- A fixed toothed pulley round which a wafer robot's arm link swings. Its belt must turn the elbow, which has 30 teeth, back by twice the link's angle.
- Datum: shoulder axis; z 0 on a Ø99 mm belt flange, 1.5 mm thick, that lies on the reducer's 7 mm flange.
- Reducer: body Ø64 mm, up to z 10.5 mm; twelve M3 holes on Ø74 mm. Those at 0°, 90°, 180° and 270° already hold screws, with heads up to z 1.5 mm. The other eight lead to threads below the reducer's flange.
- Belt: round teeth, 5 mm pitch, 15 mm wide, middle at z 8 mm. It is led on from above.
- Room: the link's ceiling moves at z 17.5 mm.
- Worst pull, hand blocked at full reach: 712 + 390 = 1100 N.
- Two per robot, 600 a year; ISO class 1 air.

To turn the elbow's 30 teeth by twice the link's angle, the fixed pulley needs 60. Its pitch radius is 47.7 mm, so 1100 N of belt pull twists it with 52 N m.

Eight M3 screws share that through the reducer's free holes: 52 / 0.037 / 8 gives about 180 N each. Their heads are sunk 5.5 mm, so that M3 × 25 screws get 6 mm into the threads below. Four plain holes of Ø6.2 mm clear the heads of the reducer's own screws. These hold the reducer while the pulley is off.

The pulley is 16 mm high, 0.5 mm more than the belt on each side, and stays 1.5 mm under the link. Its top has no flange, and the teeth are bevelled there, so the belt slips on. The flange below keeps the belt up.

A Ø64.04 mm bore centres it on the reducer's body. Bore and tooth tips are turned in one chucking, then the grooves are milled. The 6061-T6 is hard anodised against belt wear.

The part in CadQuery (millimetres):

```python
"""Shoulder pulley. Stands still on the reducer's flange."""

import math
import cadquery as cq

REACH_POSE = 8
ARM = 180  # both links, between centres
FIT = 0.04
CLEAR = {2: 2.4, 2.5: 2.9, 3: 3.4, 4: 4.5, 5: 5.5, 6: 6.6, 8: 9}
HEAD_BORE = {3: 6.2, 4: 7.6, 5: 9.5, 6: 11}
BELT_PITCH = 5
BELT_BACK = 1.17
BELT_CORD = 0.57
TOOTH_W = 3.05
TOOTH_FLANK = 6
GROOVE_DEPTH, GROOVE_TIP, TEETH_LEAD_IN = 2.1, 0.45, 0.8  # zero-backlash grooves: they have the tooth's own width and flanks


def polar(radius, angles, about=(0, 0)):
    return [(about[0] + radius * math.cos(math.radians(a)), about[1] + radius * math.sin(math.radians(a))) for a in angles]


def circle_of(pcd, count, start=0, about=(0, 0)):
    return polar(pcd / 2, [start + 360 * k / count for k in range(count)], about)


REACH_GEAR = dict(od=84, flange=7, pcd=74, body=64, depth=28.5, face=20, end=-35.5, bore=19, shaft=24, pilot=29,
                  out_d=54, out_pcd=40, out_n=12, out_m=3, in_d=32, in_pcd=25.5)


def flange_holes(gear):
    return circle_of(gear["pcd"], 12)


LINK_TEETH, LINK_BELT, LINK_BELT_Z, LINK_IDLER_X = (60, 30), 600, 13, 90
LINK_TEETH_W = 16
LINK_CEILING = 22.5
LINK_IDLER = dict(bearing=(17, 35, 8), rows=2, rise=LINK_CEILING - LINK_BELT_Z, m=5)


def pitch_r(teeth):
    return teeth * BELT_PITCH / math.tau


def two_wheels(teeth, centres):
    return ((0, 0, pitch_r(teeth[0])), (centres, 0, pitch_r(teeth[1])))


def belt_legs(wheels):
    """For each wheel (x, y, pitch radius; negative on the belt's back), anticlockwise: heading as the belt arrives, wrap, free span after it."""
    headings, spans = [], []
    for (x0, y0, r0), (x1, y1, r1) in zip(wheels, wheels[1:] + wheels[:1]):
        centres = math.hypot(x1 - x0, y1 - y0)
        headings.append(math.atan2(y1 - y0, x1 - x0) + math.asin((r0 - r1) / centres))
        spans.append(math.sqrt(centres ** 2 - (r0 - r1) ** 2))
    return [(headings[k - 1], abs(r) * (math.copysign(1, r) * (headings[k] - headings[k - 1]) % math.tau), spans[k])
            for k, (_, _, r) in enumerate(wheels)]


def belt_length(wheels):
    return sum(wrap + span for _, wrap, span in belt_legs(wheels))


def belt_point(wheels, run, out):
    """The point at run along the pitch line, and out toward the belt's back."""
    run %= belt_length(wheels)
    for (x, y, r), (heading, wrap, span) in zip(wheels, belt_legs(wheels)):
        if run <= wrap + span + 1e-9:
            heading, free = heading + min(run, wrap) / r, max(run - wrap, 0)
            return (x + (r + out) * math.sin(heading) + free * math.cos(heading), y - (r + out) * math.cos(heading) + free * math.sin(heading))
        run -= wrap + span


def mesh_angle(wheels, k):
    """Where a tooth of the belt lies on wheel k."""
    arrives = sum(wrap + span for _, wrap, span in belt_legs(wheels)[:k])
    x, y = belt_point(wheels, math.ceil(arrives / BELT_PITCH) * BELT_PITCH, 0)
    return math.degrees(math.atan2(y - wheels[k][1], x - wheels[k][0]))


def tensioned(teeth, idler, idler_x, length):
    """An arm's two pulleys, and the idler pressed in until a belt of that length is taut."""
    radius = idler["bearing"][1] / 2 + BELT_BACK
    near, far = 0, pitch_r(min(teeth)) + radius
    for _ in range(30):
        wheels = (*two_wheels(teeth, ARM), (idler_x, (near + far) / 2, -radius))
        near, far = (wheels[2][1], far) if belt_length(wheels) > length else (near, wheels[2][1])
    return wheels


LINK_WHEELS = tensioned(LINK_TEETH, LINK_IDLER, LINK_IDLER_X, LINK_BELT)


def tooth_points(depth, over=0):
    """Ends of the flanks and tip of a round tooth that points to -x; the flanks run on to x = over."""
    radius, flank = TOOTH_W / 2, math.radians(TOOTH_FLANK)
    x, y = radius - depth - radius * math.sin(flank), radius * math.cos(flank)
    root = y + (over - x) * math.tan(flank)
    return [(over, -root), (x, -y), (-depth, 0), (x, y), (over, root)]


def toothed(teeth, width, start=0):
    """An HTD 5M pulley with a groove at the angle start."""
    tip = pitch_r(teeth) - BELT_CORD
    a, b, root, c, d = tooth_points(GROOVE_DEPTH, GROOVE_TIP)
    groove = cq.Workplane("XY").moveTo(*a).lineTo(*b).threePointArc(root, c).lineTo(*d).close().extrude(width).val()
    grooves = cq.Workplane("XY").polarArray(tip, 0, 360, teeth).eachpoint(lambda loc: groove.moved(loc))
    return (
        cq.Workplane("XY").circle(tip).extrude(width)
        .cut(grooves)
        .edges("|Z").filter(lambda e: math.hypot(e.Center().x, e.Center().y) > tip - 0.01)
        .fillet(GROOVE_TIP)
        .rotate((0, 0, 0), (0, 0, 1), start)
    )


def teeth_lead_in(teeth, z):
    """Bevels the ends of the teeth, so that the belt slips on."""
    tip = pitch_r(teeth) - BELT_CORD
    return (
        cq.Workplane("XZ", origin=(0, 0, z))
        .polyline([(tip - TEETH_LEAD_IN, 0), (tip + TEETH_LEAD_IN, -2 * TEETH_LEAD_IN), (tip + TEETH_LEAD_IN, 0)])
        .close()
        .revolve(360, (0, 0, 0), (0, 1, 0))
    )


SHOULDER_PULLEY_SINK = 5.5
OWN_HOLES = flange_holes(REACH_GEAR)[::3]  # these hold the reducer while the pulley is off
SHARED_HOLES = [p for p in flange_holes(REACH_GEAR) if p not in OWN_HOLES]

high = LINK_TEETH_W
bore = REACH_GEAR["body"] + FIT

pulley = (
    toothed(LINK_TEETH[0], high, mesh_angle(LINK_WHEELS, 0) + REACH_POSE)
    .cut(teeth_lead_in(LINK_TEETH[0], high))
    .cut(cq.Workplane("XY").circle(bore / 2).extrude(high))
)
pulley = (
    pulley.faces("<Z").edges("%CIRCLE")
    .filter(lambda e: abs(e.radius() - bore / 2) < 0.01)
    .chamfer(0.5)
)
pulley = (
    pulley.faces(">Z").workplane(origin=(0, 0, high))
    .pushPoints(SHARED_HOLES).cboreHole(CLEAR[3], HEAD_BORE[3], SHOULDER_PULLEY_SINK)
    .pushPoints(OWN_HOLES).hole(HEAD_BORE[3])
)

result = pulley
```
